Design the top skin of a welded box frame for a subsea pipe saw. x is measured from the centreline, y rearward from the saddle's face.

The skin joins a saddle plate 640 mm wide at y = 435 and a rear plate at y = 2,055. It lies on side walls at x = ±285 to ±295 and on a cross web at y = 450 to 470. Two ribs, 10 mm thick and 50 deep, run under it at x = -40 and 146, from the web to the rear plate.

A carriage travels above, on parts that reach down through the skin. Two legs, 60 mm wide at x = ±198, sweep from y = 593 to 1,953. A nut bracket, 52 mm wide at x = 105, sweeps from 630 to 1,865. The legs are 460 mm long at the foot and are lowered in from above.

The frame's own weight puts about 5 kN along the skin. It works in sea water. Build rate: 12 a year. The cutting table takes 3.0 x 1.5 m.

Three moving parts cross this skin, so the slots decide its shape. The legs get slots 68 mm wide, with 4 mm free on each side, which start at y = 590, 3 mm ahead of the legs' foremost point. The bracket gets 58 mm, with 3 mm a side, from y = 470. All three slots run out at the rear edge, where the rear plate closes them once it is welded on.

That leaves four tongues, 88, 30, 240 and 88 mm wide. The 30 mm one is slender, but a rib stands under it. Together they give 446 x 10 = 4,460 mm², so 5 kN makes only about 1 MPa.

I use 10 mm 6061-T6 plate, cut by laser. At 640 x 1,620 mm it fits the table in one piece. The slots' inner corners have a 4 mm radius, and the cut edges are broken by 0.4 mm.

The part in build123d (millimetres):

```python
"""Deck."""

import math
from build123d import *

UP = (0, 0, 1)
EDGE_BREAK = 0.4  # at 45 degrees on cut edges, for hands, hoses and the powder coat
PLATE_T = 10
DECK_X = 320
DECK_Y = 435
WEB_Y = 470  # rear face of the X web
REAR_Y = 2055  # front face of the rear plate
BAR_X = 198
SLOT_W, SLOT_Y = 68, 590
SCREW_X = 105
SCREW_SLOT = 58


def corner(before, at, after):
    """Where the radius of a corner (x, y, r) starts, its middle and its end."""
    a, b, c = (Vector(*p[:2]) for p in (before, at, after))
    if len(at) < 3:
        return b, None, b
    u, v = (a - b).normalized(), (c - b).normalized()
    half = math.acos(u.dot(v)) / 2
    return b + u * at[2] / math.tan(half), b + (u + v).normalized() * at[2] * (1 / math.sin(half) - 1), b + v * at[2] / math.tan(half)


def joined(arcs):
    """The face inside arcs (start, middle, end) and the lines between them."""
    with BuildSketch() as flat:
        with BuildLine():
            for (start, middle, end), following in zip(arcs, arcs[1:] + arcs[:1]):
                if middle is not None:
                    ThreePointArc(start, middle, end)
                if (following[0] - end).length > 0.001:
                    Line(end, following[0])
        make_face()
    return flat.sketch


def outline(corners):
    """A polygon; a third number rounds that corner."""
    return joined([corner(corners[k - 1], at, corners[(k + 1) % len(corners)]) for k, at in enumerate(corners)])


def cut_edges(piece, axis=Axis.Z):
    """The edges that a flat piece has so far on its two outer faces along the axis."""
    levels = piece.edges().group_by(axis)
    return levels[0] + levels[-1]


slots = [(BAR_X, SLOT_W, SLOT_Y), (SCREW_X, SCREW_SLOT, WEB_Y), (-BAR_X, SLOT_W, SLOT_Y)]
comb = [p for x, w, y in slots for p in ((x + w / 2, REAR_Y), (x + w / 2, y, 4), (x - w / 2, y, 4), (x - w / 2, REAR_Y))]
with BuildPart() as deck:
    extrude(outline([(-DECK_X, DECK_Y), (DECK_X, DECK_Y), (DECK_X, REAR_Y), *comb, (-DECK_X, REAR_Y)]), PLATE_T, dir=UP)
    chamfer(cut_edges(deck), EDGE_BREAK)

result = deck.part
```
